A nylon ring, 36 mm across, takes the pull of a starter's fork; this piece backs it up and passes the load to a wire ring on the sleeve. The datum is the nylon ring's rear face. The fork pulls on that ring outside 32 mm diameter with 150 N, and a spring adds 46 N. The sleeve is 20 mm across and ends 6.5 mm behind the datum; the piece slides on it, and must not stick out past its end. The wire ring has 1.4 mm wire, is 21.4 mm across, and is centred 1.7 mm behind the datum in a groove 0.7 mm deep. It must not be able to spring open while loaded. There is dust and oil mist, and 100,000 are needed a year.

The load enters far out and leaves close to the sleeve, so the piece is a channel-shaped ring: an outer wall up to the nylon, a floor, and a raised centre. It is drawn from 1 mm DC01, given a thin hard case because the wire bears on it, and blackened.

The outer wall is 31.5 mm across, just inside where the fork pulls, so the nylon hardly bends. The centre is one sheet thick, which exactly fills the space between nylon and wire.

Behind the centre, the inner wall forms a nest of 21.8 mm round the wire ring. That leaves 0.2 mm a side, less than the groove's 0.7 mm, so the ring cannot climb out. The nest's corner has R0.7, like the wire.

At 5.6 mm long, the piece ends 0.9 mm inside the sleeve's end. Its bore is 20.25 mm.

The part in FreeCAD (millimetres):

```python
"""Rear cup."""

import FreeCAD as App
import Part
from FreeCAD import Vector

SLEEVE_D = 20
CUP_T = 1
CUP_R = 1.2
REAR_D, REAR_H = 31.5, 5.6
COLLAR_HOLE = SLEEVE_D + 0.25
SNAP_WIRE = 1.4
SNAP_PLAY = 0.2


def round_corner(before, corner, after, radius):
    """Start, middle and end of the arc that rounds a square corner."""
    start = corner + (before - corner).normalize() * radius
    end = corner + (after - corner).normalize() * radius
    centre = start + end - corner
    return start, centre + (corner - centre).normalize() * radius, end


# Rim and raised centre carry the shift ring; the centre nests over the snap ring and keeps it shut
nest, outside, floor = (SLEEVE_D + SNAP_WIRE) / 2 + SNAP_PLAY, REAR_D / 2, CUP_T - REAR_H
wall = [  # x, z, corner radius
    (COLLAR_HOLE / 2, -CUP_T, 0),
    (nest, -CUP_T, SNAP_WIRE / 2),
    (nest, -REAR_H, CUP_R + CUP_T),
    (outside, -REAR_H, CUP_R + CUP_T),
    (outside, 0, 0),
    (outside - CUP_T, 0, 0),
    (outside - CUP_T, floor, CUP_R),
    (nest + CUP_T, floor, CUP_R),
    (nest + CUP_T, 0, SNAP_WIRE / 2 + CUP_T),
    (COLLAR_HOLE / 2, 0, 0),
]

points = [Vector(x, 0, z) for x, z, radius in wall]
corners = []
for i, (x, z, radius) in enumerate(wall):
    if radius:
        corners.append(round_corner(points[i - 1], points[i], points[(i + 1) % len(points)], radius))
    else:
        corners.append((points[i], points[i], points[i]))

edges = []
for i, (start, middle, end) in enumerate(corners):
    edges.append(Part.LineSegment(corners[i - 1][2], start).toShape())
    if wall[i][2]:
        edges.append(Part.Arc(start, middle, end).toShape())

profile = Part.Face(Part.Wire(edges))
result = profile.revolve(Vector(0, 0, 0), Vector(0, 0, 1), 360)
Part.show(result)
```
